- Supports the outer bearing of a track's drive sprocket on a robot base. It comes off when the track is changed.
- Datum: the sprocket's axis. The bearing sits in a round steel housing, 64 outside and 25 long, which is joined to this piece.
- The frame offers a flat vertical face with two M10 bolts, 175 and 275 mm from the axis at the same height. The face ends 295 from the axis.
- The sprocket's shaft is already located by its gearbox. The welded bolt places may be 1.5 mm off, and must not push the shaft aside.
- Loads at the housing: 2.24 kN toward the bolts, 0.55 kN down, and a sideways knock of 600 N.
- Free height: 60 above and below the axis.
- Mud, stones; 400 a year.

The track's pull runs straight along this piece and hardly loads it: 2.24 kN gives 7 MPa beside a bolt hole. The sideways knock decides the thickness. 600 N x 175 mm = 105 N m acts at the nearer hole, where 26 mm of the 40 mm height is left. In 12 mm S235 plate that gives 168 MPa, and about 206 with the other two loads; 8 mm would see 379 from the knock alone and bend.

The bolt holes are 14 mm for M10 bolts, so the arm can shift 2 mm any way. It is hung on the bearing first and tightened afterwards, and the frame's welding errors don't reach the shaft. Thick washers must bridge the holes.

The end is scooped to the housing's 64 mm, which gives the weld a long seam and sets the position. One laser cut makes the whole outline.

CAD program (OpenSCAD, mm):

```openscad
// Arm. The origin is the sprocket's axis, where its end is scooped for the bearing housing.

$fn = 96;

TUBE_W = 40;
POST_X = 150;
DRIVE_X = 425;
HOUSING_D = 64;
ARM_T = 12;
ARM_BOLTS_X = [POST_X, POST_X + 100];
ARM_HOLE = 14;  // lets the arm settle on its bearing before it is tightened
ARM_START = POST_X - TUBE_W / 2;
CORNER_R = 2;

module outline() {
    difference() {
        offset(r = CORNER_R) offset(delta = -CORNER_R)
            translate([ARM_START - DRIVE_X, -TUBE_W / 2])
                square([DRIVE_X - ARM_START, TUBE_W]);
        circle(d = HOUSING_D);
        for (x = ARM_BOLTS_X)
            translate([x - DRIVE_X, 0])
                circle(d = ARM_HOLE);
    }
}

linear_extrude(height = ARM_T, center = true)
    outline();
```
